Please design the front half of the skirt that closes the space between our robot's base and its knee. Volume is 100 a year, with a modest budget for tools.

Datum: the body's upright axis and the floor; −y is forward.
- The base cover's flat top is at 288. It is a rounded triangle that reaches 205 mm at the corners and 148 at the sides, one side facing forward.
- The knee is a ball of 82 mm radius at height 410. When the leg leans forward, its hem comes down to 420 in front.
- The rear half meets this one on a sloping plane, from y 45 at height 288 to y 4 at 446. It bears at height 290.5 on two points, (±115, 66.5), where one M4 screw each must hold both halves.
- A laser scanner needs a clear slot from 288 to 302 ahead of y −58.

It sees only knocks from bags and cleaning.

The skirt has to shrink from a wide triangle to a near circle round the knee. Because it narrows all the way up, it comes off a core straight upward with plenty of natural draft. That suits a simple aluminium mould, which 100 a year can carry, and PC-ABS takes knocks and paint.

The wall is 2.5 mm. The hem is drawn 0.4 above the base cover, but only the two tabs at the seam are screwed down. On these alone, the skirt's weight of about 2 N, some 100 mm ahead of them, would tilt it by about 0.01 rad. That would lower the hem's front ends by 1 mm, and they would rub on the cover. So each end rests on a strip of 0.5 mm polyethylene tape, stuck to the cover, which holds it 0.1 mm above its drawn height. Ahead of y −58 it ends at 302 and leaves the scanner's slot open across the front.

The top edge is lowest in front, about 393, so the leaning leg's hem passes above it, and it rises toward the seam. The gap in front closes to about 26 mm as the leg leans, and a finger needs 25 (ISO 13854) so as not to be crushed. An edge at 400 would leave only about 20.

Flanges 2.5 mm thick stiffen the seam. From them two tabs, also 2.5 thick, reach back along the base to the screw points. The rear half lies on them at 290.5, and one screw through a 4.5 mm hole clamps both, so none shows in front.

CAD program (CadQuery, mm):

```python
"""Front skirt."""

import cadquery as cq
from math import atan2, cos, hypot, pi, radians, sin, sqrt

CLEAR = {1.6: 1.8, 2: 2.2, 2.5: 2.9, 3: 3.4, 4: 4.5, 5: 5.5, 6: 6.6, 8: 9, 10: 11}
FAR = 900  # a cut that runs out of the piece
WALL = 2.5  # covers
SKIRT_ROWS = [(288, 202, 146), (302, 188, 137), (322, 168, 125), (351, 139, 110), (391, 108, 93), (429, 90, 86), (450, 86, 85)]
COVER_TOP = 288
COVER_SCREWS = [(133, 30), (133, 150)]  # reach, direction
LUG_R = 6
SLOT_TOP = 302
SLOT_BACK = -58
SKIRT_RIM = [(-130, 389), (-91, 393), (-72, 414), (-40, 428), (9, 440), (60, 445), (130, 446)]  # in front it leaves a finger 25 under the leaning leg's hem
SKIRT_SEAM, SKIRT_HEM = ((45, COVER_TOP), (4, 446)), COVER_TOP + 0.4  # the hem's front ends rest on 0.5 mm tape


def trefoil(z, reach):
    """A closed curve round a triangle with round corners, one of them at the back; reach is (lobe, side)."""
    lobe, side = reach
    out, corner = 2 * (lobe - side), 2 * side - lobe
    angles, points = range(0, 360, 12), []
    for t in angles:
        off = radians(abs((t + 60) % 120 - 60))
        on_corner = off < atan2(corner * sin(pi / 3), out + corner / 2)
        r = out * cos(off) + sqrt(corner ** 2 - (out * sin(off)) ** 2) if on_corner else side / cos(pi / 3 - off)
        points.append(cq.Vector(-r * sin(radians(t)), r * cos(radians(t)), z))
    return cq.Wire.assembleEdges([cq.Edge.makeSpline(points, periodic=True, parameters=[*angles, 360])])


def faired(rows, count):
    """Rows at even steps along the surface, on curves through the given ones that never overshoot them."""
    steps = [hypot(b[0] - a[0], max(abs(v - u) for u, v in zip(a[1:], b[1:]))) for a, b in zip(rows, rows[1:])]
    rates = [[(v - u) / h for u, v in zip(a, b)] for a, b, h in zip(rows, rows[1:], steps)]
    slopes = [rates[0], *([2 * p * q / (p + q) if p * q > 0 else 0 for p, q in zip(a, b)] for a, b in zip(rates, rates[1:])), rates[-1]]
    out = []
    for i in range(count):
        s, k = i * sum(steps) / (count - 1), 0
        while k < len(steps) - 1 and s > steps[k]:
            s, k = s - steps[k], k + 1
        t, h = s / steps[k], steps[k]
        out.append([(1 + 2 * t) * (1 - t) ** 2 * a + t * (1 - t) ** 2 * h * p + t * t * (3 - 2 * t) * b + t * t * (t - 1) * h * q for a, b, p, q in zip(rows[k], rows[k + 1], slopes[k], slopes[k + 1])])
    return out


def skin(rows, inset=0.0, low=0.0, high=0.0, count=14):
    """A smooth solid through rows, its surface moved in by inset, and its two ends moved in by low and high."""
    fine = faired(rows, 240)
    columns = []
    for c in range(1, len(fine[0])):
        moved = []
        for a, r, b in zip([fine[0], *fine], fine, [*fine[1:], fine[-1]]):
            run = hypot(b[0] - a[0], b[c] - a[c])
            moved.append((r[0] + inset * (b[c] - a[c]) / run, r[c] - inset * (b[0] - a[0]) / run))
        columns.append(moved)

    def reach(column, z):
        k = min(max(sum(p[0] < z for p in column), 1), len(column) - 1)
        (z0, r0), (z1, r1) = column[k - 1], column[k]
        return r0 + (r1 - r0) * (z - z0) / (z1 - z0)

    first, last = rows[0][0], rows[-1][0]
    levels = [first + low + (r[0] - first) * (last - high - first - low) / (last - first) for r in faired(fine, count)]
    return cq.Workplane(obj=cq.Solid.makeLoft([trefoil(z, [reach(c, z) for c in columns]) for z in levels]))


def skirt_skin(inset=0.0):
    return skin(SKIRT_ROWS, inset, low=-0.1 * inset, high=-0.1 * inset, count=12)


def skirt_side(offset=0.0):
    """All behind the skirts' seam."""
    (y0, z0), (y1, z1) = SKIRT_SEAM
    seam = cq.Plane(origin=(0, y0 + offset, z0), xDir=(1, 0, 0), normal=(0, z1 - z0, y0 - y1))
    return cq.Workplane(seam).rect(2 * FAR, 2 * FAR).extrude(FAR)


def skirt_body():
    above = cq.Workplane("YZ").spline(SKIRT_RIM).lineTo(300, FAR).lineTo(-300, FAR).close().extrude(FAR, both=True)
    return skirt_skin().cut(above)


def front_skirt():
    """Two tabs reach from a flange at the seam under the rear skirt's screws."""
    spots = [(r * cos(radians(a)), r * sin(radians(a))) for r, a in COVER_SCREWS]
    root = SKIRT_SEAM[0][0] - 2

    inside = skirt_skin(WALL).cut(skirt_side(1))
    for x, _ in spots:
        flange = (
            cq.Workplane("XZ")
            .polyline([(0.93 * x, 280), (0.88 * x, 380), (2 * x, 380), (2 * x, 280)])
            .close()
            .extrude(FAR, both=True)
            .intersect(skirt_side(-WALL))
        )
        inside = inside.cut(flange)

    below = cq.Workplane("XY", origin=(0, 0, SKIRT_HEM)).rect(2 * FAR, 2 * FAR).extrude(-FAR)
    slot = (
        cq.Workplane("YZ")
        .polyline([(-FAR, COVER_TOP - 5), (SLOT_BACK + 1, COVER_TOP - 5), (SLOT_BACK, SLOT_TOP), (-FAR, SLOT_TOP)])
        .close()
        .extrude(FAR, both=True)
    )
    cover = skirt_body().cut(skirt_side()).cut(inside).cut(below).cut(slot)

    for x, y in spots:
        tab = (
            cq.Workplane("XY", origin=(0, 0, COVER_TOP))
            .moveTo(x - LUG_R, root)
            .lineTo(x + LUG_R, root)
            .lineTo(x + LUG_R, y)
            .threePointArc((x, y + LUG_R), (x - LUG_R, y))
            .close()
            .extrude(WALL)
        )
        cover = cover.union(tab)

    holes = cq.Workplane("XY").pushPoints(spots).circle(CLEAR[4] / 2).extrude(FAR, both=True)
    return cover.cut(holes)


result = front_skirt()
```
